Design the seal between a flat steel cover and the machined face of a cast connection box on a robot's base. The face is at least 205 wide and 156 high, with a central opening of 172 x 122 mm, corners R10. From the centre of that opening, M5 cover screws stand at the four points (±93, ±68), at (0, ±68) and at (±93, 0). Outside there is oily metal dust and splashed coolant, with no pressure difference. The cover is 3 mm thick or more and comes off for service. Each robot has two such boxes, which makes 600 seals a year.

Oil, coolant and a flat joint point to nitrile rubber sheet. A steel-rule die cuts outline, opening and holes in one stroke, and nothing in the shape needs a mould.

The sheet is 1 mm thick and is squeezed to 0.8 mm. A fifth of its thickness takes up small unevenness in a machined face and a flat cover. The outline is 202 x 152 mm, just inside the face, and the inner edge follows the box's opening, so no rubber hangs into it. That leaves a frame 15 mm wide. The eight 5.5 mm holes clear the screws and still have about 4 mm of rubber on the inside and 5 mm on the outside, so the frame stays whole when it is handled and the seal runs unbroken past each screw.

CAD program (build123d, mm):

```python
"""Box gasket."""

from build123d import *

STOCK = 3  # the hole cutters reach 1 mm more than this above the face, so they pass through the sheet
GASKET_T = 1
BOX_COVER, BOX_MOUTH = (202, 152), (172, 122)
CLEARANCE = {3: 3.4, 4: 4.5, 5: 5.5, 6: 6.6, 8: 9, 10: 11, 16: 18}


def corners(x, y):
    return [(x, y), (-x, y), (-x, -y), (x, -y)]


BOX_POINTS = corners(93, 68) + [(0, 68), (0, -68), (93, 0), (-93, 0)]


def rod(face, d, start, end, mode=Mode.ADD, points=((0, 0),)):
    """Cylinders on a face, between two heights above it."""
    with BuildSketch(face.offset(start)) as section:
        with Locations(*points):
            Circle(d / 2)
    extrude(section.sketch, end - start, face.z_dir, mode=mode)


def bore(face, d, depth, points=((0, 0),), above=STOCK + 1):
    rod(face, d, -depth, above, Mode.SUBTRACT, points)


def block(face, w, h, r, start, end, mode=Mode.ADD, points=((0, 0),)):
    """Rounded blocks on a face, between two heights above it."""
    with BuildSketch(face.offset(start)) as section:
        with Locations(*points):
            RectangleRounded(w, h, r) if r else Rectangle(w, h)
    extrude(section.sketch, end - start, face.z_dir, mode=mode)


with BuildPart() as gasket:
    block(Plane.XY, *BOX_COVER, 6, 0, GASKET_T)
    block(Plane.XY, *BOX_MOUTH, 10, 0, GASKET_T, Mode.SUBTRACT)
    bore(Plane.XY, CLEARANCE[5], 0, BOX_POINTS)

result = gasket.part
```
